This block joins a swinging arm to a tilting 3.5 kg touch panel. Datum: the vertical swivel axis at the block's underside, y pointing away from the panel, z up.

- Swivel: an M8 bolt on the datum axis clamps the block to the arm, with a nylon washer 24 mm across between them.
- Tilt: an M8 bolt along x, at y = -32, z = 15. Two ears with inner faces 46 mm apart hang on it, each with a 24 mm nylon washer, 2 mm thick, against the block.
- Swivel stop: a 6 x 16 mm dowel must stand 8 mm out of the underside at x = 12, y = 12.
- Tilt stop: a 4 x 50 mm dowel along x must stand out 4 mm each side at y = -15, z = 15.

The panel's flat back is 20 mm beyond the tilt axis and tilts 15° each way. Each joint holds 3 N m by friction. Yearly need: 150.

Two crossed friction joints and two pressed dowels have to share one small block, so I mill it from solid 6061 and anodise it.

The ears and washers set the width at 42 mm. The height is 30 mm, which puts the tilt axis in the middle and leaves 3 mm beyond the washer above and below. The nose runs 13 mm past the tilt axis, 1 mm more than the washer's radius. Its corners are then 19.8 mm from the axis, so they pass the panel's back at 20 mm.

Both bolt holes are 8.2 mm. Where they grip, the dowel holes are reamed 0.03 mm under size. The 6 mm one is blind and 10 mm deep, for 8 mm of dowel; the 4 mm one runs right across, 8.9 mm clear of the swivel bore.

The 4 mm dowel is gripped only along the last 8 mm, at the -x side. A grip of 0.03 mm makes the aluminium round it yield, at 160 MPa or more; along all 42 mm, with friction of 0.15, that would take 160 x π x 4 x 42 x 0.15 = 12.7 kN, or 1000 MPa in the dowel, which would buckle. So I open this hole to 4.03 mm for 34 mm from the +x side. The dowel slides in from there, and the last 8 mm take 160 x π x 4 x 8 x 0.15 = 2.4 kN, or 190 MPa in the dowel.

The two rear corners are rounded to 12 mm, which still leaves over 4 mm of metal round the swivel dowel.

The part in FreeCAD (millimetres):

```python
"""Monitor knuckle."""

from math import cos, radians, sin

import FreeCAD as App
import Part
from FreeCAD import Vector

MOUNT_BORE = 8.2
SWING_ANGLE = 195
KNUCKLE_W = 42
KNUCKLE_H = 30
KNUCKLE_L = 32
KNUCKLE_NOSE = 13
STOP_R, SWIVEL_PIN = 17, 210  # stop pins run in arcs; their angles count from the arm
X = Vector(1, 0, 0)
Z = Vector(0, 0, 1)
FLIP = App.Rotation(X, 180)
PRESS = 0.03  # a dowel's hole is reamed so much under size, and so much over where the dowel only slides through
TILT_GRIP = 8  # the length that holds the tilt dowel; a grip right across would buckle it


def polar(r, angle, z=0):
    return Vector(r * cos(radians(angle)), r * sin(radians(angle)), z)


MOUNT_PIN = polar(STOP_R, SWING_ANGLE + SWIVEL_PIN, -8)  # the swivel dowel's lower end, 8 below the underside


def blind(d, depth, places):
    """A hole of that depth below each place, with its drill point."""
    shank = Part.makeCylinder(d / 2, depth, Vector(0, 0, -depth), Z)
    point = Part.makeCone(d / 2, 0, 0.3 * d, Vector(0, 0, -depth), -Z)
    drill = shank.fuse(point)
    return [drill.transformed(place.toMatrix()) for place in places]


body = Part.makeBox(
    KNUCKLE_W,
    KNUCKLE_L + KNUCKLE_NOSE + KNUCKLE_W / 2,
    KNUCKLE_H,
    Vector(-KNUCKLE_W / 2, -KNUCKLE_L - KNUCKLE_NOSE, 0),
)
back_edges = [
    e for e in body.Edges
    if e.BoundBox.ZLength > KNUCKLE_H / 2 and abs(e.CenterOfMass.y - KNUCKLE_W / 2) < 0.01
]
body = body.makeFillet(12, back_edges)

holes = [Part.makeCylinder(MOUNT_BORE / 2, KNUCKLE_H)]
holes += blind(6 - PRESS, 18, [App.Placement(MOUNT_PIN, FLIP)])
tilt_axis = Vector(-KNUCKLE_W / 2, -KNUCKLE_L, KNUCKLE_H / 2)
holes.append(Part.makeCylinder(MOUNT_BORE / 2, KNUCKLE_W, tilt_axis, X))
tilt_pin = tilt_axis + Vector(0, STOP_R, 0)
holes.append(Part.makeCylinder((4 - PRESS) / 2, KNUCKLE_W, tilt_pin, X))
holes.append(Part.makeCylinder((4 + PRESS) / 2, KNUCKLE_W - TILT_GRIP, tilt_pin + Vector(TILT_GRIP, 0, 0), X))  # the dowel goes in from +x

for hole in holes:
    body = body.cut(hole)

result = body.removeSplitter()
Part.show(result)
```
